Hangs an electromagnetic door lock behind the top of a door frame, in a cleanroom airlock wiped with isopropanol. Datum: the lock's middle in x, the frame's inner face as y = 0 with y inward, the lock's top as z = 0.

- Lock body 170 mm long, from y = −7 to 23. Two M4 threads in its top at x = ±70, y = 17. Its lead leaves upward midway, through a nipple 7 mm across.
- The frame's face is flat from z = 6.5 to 54.5, but for a rounded joint at z = 19.5. It takes two M5 screws at x = ±70, z = 38.5, and the lead goes into it midway between them through an 8 mm grommet.
- When somebody pushes on the locked door, the lock is pulled toward −y with up to 1,800 N at z = −20.5. Beyond that the door lets go.
- Needed: 400 a year.

The pull tries to fold the bracket where it leaves the frame's face, so that section decides the sheet. I use an angle of 3 mm 304, as long as the lock, laser cut and folded once; bare and passivated, it stands the wiping.

The outside of the bend is round up to z = 6, and contact with the frame begins at 6.5. There the moment is 1,800 × 27 = 48,600 N·mm on 170 × 3²/6 = 255 mm³, or 191 MPa. That is under the steel's 210 MPa proof stress, with little in hand, but the lock cannot pull harder.

The upright leg is 50 mm and puts the M5 screws 32 mm above that edge, so they share 1,520 N. The foot is 26 mm wide. Holes are 5.5 and 4.5 mm, and an 8 mm hole in the middle of each leg passes the lead.

The part in OpenSCAD (millimetres):

```openscad
// Lock bracket.

$fn = 96;

BACK = [-90, 0, 0];
CLEAR = [[3, 3.4], [4, 4.5], [5, 5.5], [6, 6.6], [8, 9], [10, 11], [16, 17.5]];  // ISO 273 medium
FRAME_D = 60;
LOCK_Z = 1940;
MAGNET_L = 170;
MAGNET_H = 41;
LOCK_BRACKET_W = 26;
LOCK_BRACKET_H = 50;
LOCK_BRACKET_T = 3;
BRACKET_THREAD = 5;
MAGNET_THREAD = 4;
LOCK_SCREWS = 140;
LOCK_SCREW_Y = 77;
LOCK_SCREW_Z = 1999;
LOCK_LEAD_HOLE = 8;

low = LOCK_Z + MAGNET_H / 2;

// A rectangle from the origin, with the corner there rounded.
module heel(width, height, r) {
    hull() {
        translate([r, r]) circle(r);
        translate([r, 0]) square([width - r, height]);
        translate([0, r]) square([width, height - r]);
    }
}

// An L with its heel at the origin; its inside radius is t.
module angle(foot, leg, t) {
    difference() {
        heel(foot, leg, 2 * t);
        translate([t, t]) heel(foot, leg, t);
    }
}

// A hole through what lies within reach of the origin, along z.
module pierce(diameter, reach = 5) {
    cylinder(d = diameter, h = 2 * reach, center = true);
}

// Two screw holes with the lead hole between them.
module lock_holes(thread) {
    for (x = [-LOCK_SCREWS / 2, LOCK_SCREWS / 2])
        translate([x, 0, 0]) pierce(lookup(thread, CLEAR));
    pierce(LOCK_LEAD_HOLE);
}

module bracket() {
    difference() {
        rotate([90, 0, 90])
            linear_extrude(MAGNET_L, center = true)
                angle(LOCK_BRACKET_W, LOCK_BRACKET_H, LOCK_BRACKET_T);
        translate([0, 0, LOCK_SCREW_Z - low]) rotate(BACK) lock_holes(BRACKET_THREAD);
        translate([0, LOCK_SCREW_Y - FRAME_D, 0]) lock_holes(MAGNET_THREAD);
    }
}

bracket();
```
